This plate stands on the front of a model truck's gearbox and carries the tops of both rear dampers. Datum: truck's centre line, height of the lower arm pins, and the gearbox's front face (y = 0, forward positive).

- Gearbox: 28 mm wide, z = 42 to 69; M3 holes at x = ±7, z = 49, 57 and 65. The middle pair holds the plate; the others take screws from the chassis.
- Chassis wall: y = 4, x = ±23.7, z = 39 to 70, with 4.1 mm locating holes at (±16, 57).
- Damper eyes: 4 mm thick, centred at (±50, 100), y = 7.6, on M3 shoulder screws.
- Camber link balls: 7 mm wide, behind y = 0 at (±42, 38), on M3x16 screws.
- Body mount legs: behind y = 0, M3 screws at (±20, 103).

A landing pushes each damper up with 220 N. Wet and dirty. 60,000 a year.

Stiffness decides the material: PA6-GF30, injection moulded as a flat plate. The chassis wall and the gearbox leave 4 mm between them, and that is its thickness.

The outline follows the loads. Ears reach out to the dampers, a waist 66 mm wide joins them to the foot, and the foot spreads to the camber links. Each ear is about 13 mm high at its root: 220 N x 10 mm / 113 mm³ gives 19 MPa in bending. The damper's eye is centred 5.6 mm ahead of the plate's middle, so it also twists the ear: 220 N x 5.6 mm / 56 mm³ gives 22 MPa of shear, and the load's direct shear adds 6 MPa. Those 28 MPa weigh as much as 48 MPa of tension (x √3), about half of the 100 MPa or so that moist PA6-GF30 bears.

Thread length comes from bosses. At the damper eyes they stand 1.5 mm forward and 1 mm back, which gives the screw 6.5 mm of nylon. At the camber links they stand 5 mm forward, for 9 mm.

Two pegs, 3.9 mm across, find the chassis wall. The plate's own two screws are countersunk, because the wall lies flat over them; four plain holes pass the chassis' screws. One window and two shallow pockets lighten the waist.

The part in CadQuery (millimetres):

```python
"""Rear tower. Here y = 0 is the rear axle, 12 mm behind the gearbox's front face, and forward is -y; x and z are as in the brief."""

import cadquery as cq

DRAFT = 0.7
PILOT, CLEAR, HEAD_SUNK = 2.5, 3.2, 6.8  # holes for thread-forming M3 screws
TYRE_R = 54
TOWER_T = 4
REAR_DROP = 15
REAR_TOP = (50, 100)
EYE_BOSS = 1.5
REAR_LINK_IN = (42, 38)
DIFF_Z = 64
CASE_FRONT = -12
CASE_HOLE_X = 7
CASE_FRONT_HOLES = (24, 32, 40)
TOWER_PEG = (16, 96)
MOUNT_LEG_X = 20
REAR_LEG_SCREW = 103
REAR_TOWER_Y = CASE_FRONT - TOWER_T
SIDES = (1, -1)


def shape(*corners):
    """A polygon whose corners are rounded by their own third value."""
    points = [c[:2] for c in corners]
    sketch = cq.Sketch().polygon([*points, points[0]])
    for x, y, r in corners:
        sketch = sketch.reset().vertices(cq.selectors.NearestToPointSelector((x, y, 0))).fillet(r)
    return sketch.reset()


def both(*half):
    """Corners on the +x side, and their mirror images."""
    return [*half, *((-x, y, r) for x, y, r in reversed(half))]


def oblongs(w, h, spots, r):
    return cq.Sketch().push(spots).rect(w, h).reset().vertices().fillet(r).reset()


def forward(y):
    """A workplane at y that faces -y."""
    return cq.Workplane("XZ", origin=(0, y, 0))


def rearward(y):
    """A workplane at y that faces +y, with z up."""
    return cq.Workplane(cq.Plane(origin=(0, y, 0), xDir=(-1, 0, 0), normal=(0, 1, 0)))


def mirrored(*spots):
    return [(s * x, z) for x, z in spots for s in SIDES]


up = TYRE_R - REAR_DROP
REAR_WALL_SCREWS = mirrored(*[(CASE_HOLE_X, DIFF_Z + z - up) for z in CASE_FRONT_HOLES[::2]])
REAR_TOWER_SCREWS = mirrored((CASE_HOLE_X, DIFF_Z + CASE_FRONT_HOLES[1] - up))

outline = shape(
    *both(
        (20, 43, 3),
        (46.5, 31.5, 3),
        (46.5, 45, 4),
        (33, 60, 10),
        (33, 84, 10),
        (40, 96, 3),
        (54.5, 96, 3.5),
        (54.5, 104, 3.5),
        (40, 109, 4),
    )
)
tower = rearward(REAR_TOWER_Y).placeSketch(outline).extrude(TOWER_T, taper=DRAFT)

window = rearward(REAR_TOWER_Y).placeSketch(oblongs(9, 20, [(0, 84)], 2)).extrude(TOWER_T, taper=DRAFT)
pockets = rearward(REAR_TOWER_Y).placeSketch(oblongs(9, 20, [(-24, 84), (24, 84)], 2)).extrude(1.5, taper=DRAFT)
tower = tower.cut(window).cut(pockets)

front = forward(REAR_TOWER_Y)
tower = (
    tower.copyWorkplane(front)
    .pushPoints(mirrored(REAR_LINK_IN))
    .circle(7.5 / 2)
    .extrude(5, taper=DRAFT)
    .copyWorkplane(front)
    .pushPoints(mirrored((TOWER_PEG[0], TOWER_PEG[1] - up)))
    .circle(3.9 / 2)
    .extrude(2.8, taper=DRAFT)
    .copyWorkplane(front)
    .pushPoints(mirrored(REAR_TOP))
    .circle(7 / 2)
    .extrude(EYE_BOSS, taper=DRAFT)
    .copyWorkplane(rearward(CASE_FRONT))
    .pushPoints(mirrored(REAR_TOP))
    .circle(7 / 2)
    .extrude(1, taper=DRAFT)
)

tower = (
    tower.copyWorkplane(forward(REAR_TOWER_Y - 5))
    .pushPoints(mirrored(REAR_TOP, REAR_LINK_IN))
    .hole(PILOT)
    .copyWorkplane(front)
    .pushPoints(REAR_TOWER_SCREWS)
    .cskHole(CLEAR, HEAD_SUNK, 90)  # for ISO 10642 M3 heads
    .copyWorkplane(front)
    .pushPoints(REAR_WALL_SCREWS + mirrored((MOUNT_LEG_X, REAR_LEG_SCREW)))
    .hole(CLEAR)
)

result = tower
```
